A satellite receiver rides in a small pod, 25 mm wide, behind the drone's tail. You design the right-hand support for it, which also closes the right half of the tail's end.

Datum: x right from the centre line, y forward from the craft's middle, z up from the middle plate.
- The space between middle and top plate is 25 mm high. Both plates end at y −193.5 and are 17.5 mm wide from the centre line or a little more. Within 8 mm of the centre line the middle plate ends 2 mm sooner, at −191.5.
- The body's side shell, flush with x 17.5, ends at y −172; the part starts behind it.
- Pod pivot: y −198, z 13. A second pod screw sits 10 mm behind the pivot. The pod must set from 14° to 50°, rear end down, so that it faces the sky in fast flight.
- A pillar, 6 mm in diameter, stands at (12.5, −171). A screw can come up at (15, −183.5).
- The battery plug's screw and nut hang from above at (16, −185.5). The nut is 5.6 mm across, and the screw's tip is 3 mm below the top plate.
- The receiver's thin lead leaves on the centre line.

The load is a few grams, plus knocks. 200 a year.

An ear, a wall and several clearances meet in this one small piece. Nylon powder printing makes it in one, with no tooling for 200 a year.

The ear is 4 mm thick, with its inner face at x 12.5, against the pod. It has a 2.4 mm pivot hole and a curved slot of the same width at 10 mm radius, covering the 36° of setting. Tightening the second screw in the slot fixes the angle.

Low on the outside a bevelled skirt widens the foot to x 17.5. The screw from below needs it: its 1.7 mm pilot hole has about 1.65 mm of nylon on each side there. A hollow in the front inner corner clears the pillar, and a notch 3.5 mm deep in the top edge clears the plug's nut.

The end wall is 1.6 mm thick and stops just short of the centre line, where half of a 4 mm hole lets the lead out.

The model, in CadQuery:

```python
"""Right tail cheek."""

import math

import cadquery as cq

PLATE_T = 3.5
ROOT_T = 8
CORNER = 1.1  # usual radius of the ear's corners
BOTTOM_Z, BAY_H = 21, 25
ROOT_Z = BOTTOM_Z + PLATE_T
MIDDLE_Z = ROOT_Z + ROOT_T
BAY_Z = MIDDLE_Z + PLATE_T
BAY_X = 46.5
TAIL_X = 29.5
NOSE_X = 17.5
TAIL_END = -193.5
CLEAR = {2: 2.4, 2.2: 2.4, 2.5: 2.8, 3: 3.3, 4: 4.3}  # clearance holes by thread
PILOT = 1.7  # for 2.2 thread-forming screws
SHELL = [(NOSE_X, 84), (29, 87), (36, 85), (BAY_X, 58), (BAY_X, -62), (TAIL_X, -78), (TAIL_X, -160), (NOSE_X, -172)]
POST_D = 6
TAIL_POST = (12.5, -171)
CHEEK_SCREW = (15, -183.5)
PLUG_Y = -185.5
PLUG_SCREW_X = 16
GPS_AT, GPS_TILT, GPS_W, GPS_LOCK, EAR_T = (-198, 49), 14, 25, 10, 4


def arc_slot(plane, centre, radius, start, end, width):
    def at(r, angle):
        a = math.radians(angle)
        return (centre[0] + r * math.cos(a), centre[1] + r * math.sin(a))

    low, high, middle = radius - width / 2, radius + width / 2, (start + end) / 2
    return (
        plane.moveTo(*at(high, start))
        .threePointArc(at(high, middle), at(high, end))
        .tangentArcPoint(at(low, end), relative=False)
        .threePointArc(at(low, middle), at(low, start))
        .tangentArcPoint(at(high, start), relative=False)
        .close()
    )


inner, front = GPS_W / 2, SHELL[-1][1] - 0.2
pivot = (GPS_AT[0], GPS_AT[1] - BAY_Z)
ear_plane = cq.Workplane("YZ", origin=(inner, 0, 0))

cheek = (
    ear_plane
    .polyline([(front, 0), (-204, 0), (-209.5, 3.5), (-214, 12), (-211, 18.5), (-199, 18.5), (TAIL_END, BAY_H), (front, BAY_H)])
    .close()
    .extrude(EAR_T)
    .edges("|X")
    .filter(lambda e: e.Center().y < TAIL_END - 1)
    .fillet(CORNER)
)


def skirt_outline(back):
    return [
        (front, 0),
        (TAIL_END + back, 0),
        (TAIL_END + back, 12 - back),
        (-184.5 - back / 3, 12 - back),
        (-179.5 - back / 3, 8 - back),
        (front, 8 - back),
    ]


step = NOSE_X - inner - EAR_T
skirt = (  # bevelled skirt
    cq.Workplane("YZ", origin=(inner + EAR_T, 0, 0))
    .polyline(skirt_outline(0))
    .close()
    .workplane(offset=step)
    .polyline(skirt_outline(2 * step))
    .close()
    .loft(ruled=True)
)
cheek = cheek.union(skirt)

wall = cq.Workplane("XY", origin=(0.1, TAIL_END, 0)).box(inner + 1 - 0.1, 1.6, BAY_H, centered=False)
cheek = cheek.union(wall)  # half of the rear wall

cheek = cheek.cut(ear_plane.center(*pivot).circle(CLEAR[2] / 2).extrude(EAR_T))
cheek = cheek.cut(
    arc_slot(cq.Workplane("YZ", origin=(inner, 0, 0)), pivot, GPS_LOCK, 180 + GPS_TILT, 230, CLEAR[2]).extrude(EAR_T)
)

# lead of the satellite receiver
cheek = cheek.cut(cq.Workplane("XZ", origin=(0, TAIL_END, 3)).circle(2).extrude(3, both=True))

cheek = cheek.cut(cq.Workplane("XY").moveTo(*TAIL_POST).circle(POST_D / 2 + 0.15).extrude(BAY_H))

# room for the plug's press nut and screw
cheek = cheek.cut(cq.Workplane("XY", origin=(PLUG_SCREW_X, PLUG_Y, BAY_H)).box(4 * EAR_T, 6.2, 7))

cheek = cheek.cut(cq.Workplane("XY").moveTo(*CHEEK_SCREW).circle(PILOT / 2).extrude(8))

result = cheek
```
